The last bending joint of a robot's wrist carries the tool's drive. This housing straddles the wrist body and turns ±125° about it.

Datum: the wrist centre, with y along the bending axis and x toward the tool. In mm:

- Wrist body: barrel of radius 74, y = −60 to 60; neck of radius 57 leading away from it.
- Bending reducer: seat at y = −90, pilot 170, ten M8 on a 191 circle.
- Opposite support: bearing 80 outside, y = 67 to 83; seal 58 x 4 at y = 62.
- Three spur gears, 60 across, y = 86 to 100, at x = 0, 56 and 112. The middle one turns on a 12 mm pin. A flat cover with seven M6 screws closes them at y = 104.
- Last gear's shaft: two 35 mm bearings, y = 32 to 74, then a mitre pair meeting at x = 112.
- Tool reducer: seat at x = 150, pilot 130, 170 square, eight M8 on a 178 circle.
- Tool hose's clip: one M6 at x = 140, y = −74, in the side at z = −86.

It carries 165 kg, 300 ahead of a flange at x = 215 and 150 off the tool's axis. The support bearing sees 14.5 kN at peak. Gears run in grease. 3,000 a year.

Three bearing lines must stay true to each other under load, and two grease rooms must be closed in. One ductile-iron casting does both. It is moulded on edge, with cores between the legs and on the three seats, and milled from three sides.

The right leg is a ring for the bending reducer. The left leg is a tray: its 22 mm floor holds the support bearing and the idler's pin, and a 20 mm deep pocket over it takes the gears. The bore for the last shaft's bearings runs on through the floor into the bridge. Through the support bearing about 2,800 mm² of iron remains, so 14.5 kN gives some 5 MPa of direct stress.

A solid bridge joins the legs behind the tool reducer, cored out only for the mitre pair. Its back slopes at 55° on both sides, to match the neck at ±125°. The gap there is 3 mm, because both faces are cast and each can stray by about 1 mm: with a gap of just over 1 mm, some pairs would touch short of 125°. At worst about 1 mm is left, so the gap must still be gauged. Between slope and mitre room 6 mm of iron remains, and 3 mm at the ends of the nearest M8 holes.

Plugged ports in the bridge's back let grease into the mitre room, and a side port lets a key reach the last shaft's end screw.

CAD program (CadQuery, mm):

```python
"""Tilt housing. J4 turns the wrist body about its neck's axis, J5 is the bending axis, and J6 turns the tool."""

import math
import cadquery as cq

LEAD = 0.5  # lead-in chamfer of bores, spigots and shaft ends
SPOT_FACE = 2
PITCH = {6: 1, 8: 1.25}
CIRCLIP_THICKNESS, CIRCLIP_GROOVE, CIRCLIP_SLOT = 1.5, 37, 1.6  # DIN 472, for a bore of 35
PLUG_PITCH, PLUG_THREAD = 1, 11  # ports for DIN 906 M10 x 1
TOOL_HOSE = 28  # across the bundle
J5_PILOT, J6_PILOT = 170, 130
J6_SQUARE = 170
LEG_CENTRES = 2 * 28
J5_SEAT_Y, J6_SEAT_X = -90, 150
LEG_Y, LEG_R, LEG_FLOOR = (62, 104), 74, 84
LEG_BEARING_D = 80  # the leg's bearing shares J4's torque with the J5 reducer
LEG_SEAL_D, LEG_SEAL_WIDTH = 58, 4
LEG_STEP_Y = LEG_Y[0] + LEG_SEAL_WIDTH  # between their bores
CROSS_BEARINGS_Y, MITRE_ROOM = (32, 63), 29
CROSS_BORE = 35
CROSS_CIRCLIP_Y = CROSS_BEARINGS_Y[1] - CIRCLIP_THICKNESS
CROSS_GROOVE_Y = CROSS_CIRCLIP_Y - 0.05
COVER_RIM_D = 212


def on_x(x, y=0, z=0, way=1):
    """A plane square to x; its own x is the piece's y."""
    return cq.Plane((x, y, z), (0, 1, 0), (way, 0, 0))


def on_y(y, x=0, z=0, way=1):
    """A plane square to y; its own x is the piece's x."""
    return cq.Plane((x, y, z), (1, 0, 0), (0, way, 0))


def on_z(z, x=0, y=0, way=1):
    """A plane square to z; its own x is the piece's x."""
    return cq.Plane((x, y, z), (1, 0, 0), (0, 0, way))


def polar(r, angle):
    return r * math.cos(math.radians(angle)), r * math.sin(math.radians(angle))


def ring(d, count, start=0):
    return [polar(d / 2, start + 360 * k / count) for k in range(count)]


def grouped(d, middles, count, step):
    return [polar(d / 2, middle + step * (k - (count - 1) / 2)) for middle in middles for k in range(count)]


CASE_BOLTS = {"J5": ring(191, 10, 18), "J6": grouped(178, (45, 135, 225, 315), 2, 24)}
CENTRE = [(0, 0)]


def spun(plane, points, profile):
    """An outline of (radius, height) revolved about a plane's z, at each of the points."""
    tool = cq.Workplane("XZ").polyline(profile).close().revolve(360, (0, 0), (0, 1)).val()
    return cq.Workplane(plane).pushPoints(points).eachpoint(lambda loc: tool.moved(loc), True)


def bore(plane, d, depth):
    r = d / 2
    return spun(plane, CENTRE, [(0, 0), (r + LEAD, 0), (r, -LEAD), (r, -depth), (0, -depth)])


def drilled(plane, points, d, depth):
    r = d / 2
    return spun(plane, points, [(0, 0), (r, 0), (r, -depth), (0, -depth - 0.6 * r)])


def threaded(plane, points, d, pitch, thread, deep):
    r = d / 2
    core = r - pitch / 2
    return spun(plane, points, [(0, 0), (r, 0), (r, -thread), (core, -thread), (core, -deep), (0, -deep - 0.6 * core)])


def tapped(plane, points, d, depth):
    return threaded(plane, points, d, PITCH[d], depth, depth + 2 * PITCH[d])


def port(plane, depth, d=10):
    """A grease way, tapped for its plug."""
    return threaded(plane, CENTRE, d, PLUG_PITCH, PLUG_THREAD, depth)


def zero_mark(plane):
    """One of the two holes across a joint that take the mastering gauge's pins when the axis stands at zero."""
    return drilled(plane, CENTRE, 6, 8)


WRIST_CLIP = cq.Plane((163, -74, -J6_SQUARE / 2 - 1), (-1, 0, 0), (0, 0, -1))  # lies under the bundle, with x toward the screw
LEG_FACE = on_y(LEG_Y[1])
LEG_BOLTS = [(-58, 0), (-20, -54), (-20, 54), (56, -56), (56, 56), (108, -58), (108, 58)]
IDLER_SEAT = 12
TILT_TOOLING = [(92, -81), (92, 81)]
TILT_HALF = J6_SQUARE / 2 + 1
TILT_BACK = [(79, 7.5), (133.5, TILT_HALF)]  # the bridge's back clears the neck by 3 at both ends of J5, as both faces are cast


def tilt_port(way):
    """In the bridge's back, toward the mitre pair and the tool reducer."""
    start, end = (cq.Vector(x, 0, way * z) for x, z in TILT_BACK)
    return port(cq.Plane(start + (end - start) * 0.4, (0, 1, 0), (end - start).cross(cq.Vector(0, way, 0))), 38)


TILT_SIDE = on_y(-TILT_HALF - 2, 2 * LEG_CENTRES, way=-1)
J5_SEAT, J6_SEAT = on_y(J5_SEAT_Y, way=-1), on_x(J6_SEAT_X)

# The left leg, seen along J5
leg = (
    cq.Workplane(on_y(LEG_Y[0]))
    .moveTo(0, LEG_R)
    .threePointArc((-LEG_R, 0), (0, -LEG_R))
    .lineTo(J6_SEAT_X, -LEG_R)
    .lineTo(J6_SEAT_X, LEG_R)
    .close()
    .extrude(LEG_Y[1] - LEG_Y[0])
    .edges("|Y and >X")
    .fillet(12)
)

rim = cq.Workplane(on_y(J5_SEAT_Y)).circle(COVER_RIM_D / 2).extrude(-LEG_Y[0] - J5_SEAT_Y).edges(">Y").fillet(5)

web = (
    cq.Workplane(on_y(-LEG_Y[0], way=-1))
    .polyline([(20, -100), (140, -TILT_HALF + 2), (140, TILT_HALF - 2), (20, 100)])
    .close()
    .extrude(24)
    .faces("|Y")
    .edges()
    .fillet(4)
)

(root, waist), (edge, half) = TILT_BACK
bridge = (
    cq.Workplane(on_y(half, way=-1))
    .polyline([(J6_SEAT_X, -half), (J6_SEAT_X, half), (edge, half), (root, waist), (root, -waist), (edge, -half)])
    .close()
    .extrude(2 * half + 2)
    .edges("|Y")
    .filter(lambda e: abs(e.Center().x - edge) < 0.1)
    .fillet(5)
    .edges("|Y and <X")
    .fillet(10)
)

# room for the spur train
train_room = (
    cq.Workplane(on_y(LEG_FLOOR, LEG_CENTRES - 2))
    .slot2D(2 * LEG_CENTRES - 4 + 72, 72)
    .extrude(LEG_Y[1] - LEG_FLOOR)
)
# the leg's bearing comes in this way
bearing_room = cq.Workplane(on_y(LEG_FLOOR)).circle(LEG_BEARING_D / 2 + 4).extrude(LEG_Y[1] - LEG_FLOOR)

# room for the mitre pair
mitre_room = (
    cq.Workplane(on_y(MITRE_ROOM, way=-1))
    .polyline([(87, -25), (J6_SEAT_X, -25), (J6_SEAT_X, 25), (87, 25)])
    .close()
    .extrude(2 * MITRE_ROOM)
    .edges("|Y and <X")
    .fillet(24)
)

housing = leg.union(rim).union(web).union(bridge).cut(train_room).cut(bearing_room).cut(mitre_room)

# J5 reducer
housing = housing.cut(bore(J5_SEAT, J5_PILOT, -J5_SEAT_Y - LEG_Y[0])).cut(tapped(J5_SEAT, CASE_BOLTS["J5"], 8, 19))

# Leg bearing, seal and cover
housing = (
    housing.cut(bore(on_y(LEG_FLOOR), LEG_BEARING_D, LEG_FLOOR - LEG_STEP_Y))
    .cut(bore(on_y(LEG_STEP_Y), LEG_SEAL_D, LEG_SEAL_WIDTH))
    .cut(tapped(LEG_FACE, LEG_BOLTS, 6, 12))
)

# Idler and cross shaft
idler = on_y(LEG_FLOOR, LEG_CENTRES)
groove = on_y(CROSS_GROOVE_Y, 2 * LEG_CENTRES)
housing = (
    housing.cut(cq.Workplane(idler).circle(24 / 2).extrude(-SPOT_FACE))
    .cut(drilled(idler, CENTRE, IDLER_SEAT, LEG_FLOOR - LEG_Y[0]))
    .cut(bore(on_y(LEG_FLOOR, 2 * LEG_CENTRES), CROSS_BORE, LEG_FLOOR - MITRE_ROOM + 1))
    .cut(cq.Workplane(groove).circle(CIRCLIP_GROOVE / 2).extrude(CIRCLIP_SLOT))
)

# J6 reducer
housing = housing.cut(bore(J6_SEAT, J6_PILOT, 7)).cut(tapped(J6_SEAT, CASE_BOLTS["J6"], 8, 16))

# Hose clip, tooling holes, ports and zero marks
housing = (
    housing.cut(tapped(WRIST_CLIP, [(TOOL_HOSE / 2 + 9, 0)], 6, 12))
    .cut(drilled(on_y(-LEG_Y[0]), TILT_TOOLING, 7, 30))
    .cut(tilt_port(-1))
    .cut(tilt_port(1))
    .cut(port(TILT_SIDE, TILT_HALF + 4 - MITRE_ROOM))  # the key reaches the end screw of the last gear's shaft
    .cut(tapped(TILT_SIDE, [(12, -32)], 8, 12))
    .cut(zero_mark(on_z(LEG_R, 0, 74)))
    .cut(zero_mark(on_z(TILT_HALF, J6_SEAT_X - 9)))
)

result = housing
```
